Inside a tilting camera ball, a zoom camera and the tilt motor's bracket need a common mount.

Positions are in mm, right and up from the ball's centre, seen from the front. The mounting plane lies 34 behind the centre.
- Three plastic posts end in that plane, at (-38, 32), (-38, -30) and (38, -30). They take 2.9 mm tapping screws.
- The camera's back lies in the same plane, with M3 threads at (±16, -12).
- The bracket lies on the rear face of the mount, 2 behind the plane. It slides up and down to tighten a belt, and is clamped by M4 screws at (2, 26.9) and (2, 43.9). Only the rear can be reached.
- The bracket's leg passes forward. Keep clear to the right of 14, between heights 15 and 54.
- The ball's inside reaches 43.5 to each side, and radius 59 at this depth.
- A knock gives about 25 N. The yearly need is 100.

Posts, camera and bracket all meet in parallel planes, so a flat plate is enough. I laser-cut it from 2 mm 5052-H32, which also sets the bracket's face 2 mm behind the posts. With 25 N on three screws, strength decides nothing.

The outline is what the room allows. It reaches 43 mm to each side, 0.5 short of the ball's walls. At the upper right the edge runs straight up at 13 mm, to clear the bracket's leg and bend. From there it slopes out to the third post. A slanted corner at the upper left keeps it inside the ball's curve.

Five 3.4 mm holes take the screws of posts and camera. The bracket's two holes are 5.4 mm, for pressed-in M4 nuts, because no spanner reaches the front. The slots for belt tension are left to the bracket, so these holes stay round.

CAD program (build123d, mm):

```python
"""Camera cradle."""

import math
from build123d import *

CLEAR = {2: 2.4, 3: 3.4, 4: 4.5, 5: 5.5, 6: 6.6, 8: 8.4}
SHEET = 2
CLINCH_HOLE = {4: 5.4, 5: 6.4}
LENS_Z = -12
ZOOM_BACK = 34
ZOOM_SCREWS = [(-16, LENS_Z), (16, LENS_Z)]
CRADLE_POSTS = [(-38, 32), (-38, -30), (38, -30)]
CRADLE_CORNERS = [(-43, -35), (43, -35), (43, -25), (22, -20), (13, 14), (13, 52), (-5, 52), (-43, 37)]  # x and z of the ball
BELT_PITCH = 2
WHEEL_TEETH, PULLEY_TEETH, BELT_TEETH = 72, {"pan": 16, "tilt": 20}, {"pan": 96, "tilt": 86}
TILT_STEPPER_ANGLE = 78
TILT_SCREW_X = 2
TILT_SCREW_SPAN = 17


def polar(radius, angle, centre=(0, 0)):
    return (centre[0] + radius * math.cos(math.radians(angle)), centre[1] + radius * math.sin(math.radians(angle)))


def pitch_radius(teeth):
    return teeth * BELT_PITCH / (2 * math.pi)


def belt_lay(joint):
    """The distance from wheel to pulley at which the belt is taut, and the slope of its runs in degrees."""
    large, small, length = pitch_radius(WHEEL_TEETH), pitch_radius(PULLEY_TEETH[joint]), BELT_TEETH[joint] * BELT_PITCH
    slope = 0
    for _ in range(6):
        centres = (length - math.pi * (large + small) - 2 * slope * (large - small)) / (2 * math.cos(slope))
        slope = math.asin((large - small) / centres)
    return centres, math.degrees(slope)


TILT_STEPPER = polar(belt_lay("tilt")[0], TILT_STEPPER_ANGLE)  # y, z
TILT_SCREWS = [(TILT_SCREW_X, TILT_STEPPER[1] + way * TILT_SCREW_SPAN / 2) for way in (-1, 1)]  # x, z

with BuildPart() as cradle:
    with BuildSketch(Plane.XZ.offset(-ZOOM_BACK)):
        Polygon(*CRADLE_CORNERS, align=None)
        with Locations(*CRADLE_POSTS, *ZOOM_SCREWS):
            Circle(CLEAR[3] / 2, mode=Mode.SUBTRACT)
        with Locations(*TILT_SCREWS):
            Circle(CLINCH_HOLE[4] / 2, mode=Mode.SUBTRACT)
    extrude(amount=SHEET, dir=(0, 1, 0))

result = cradle.part
```
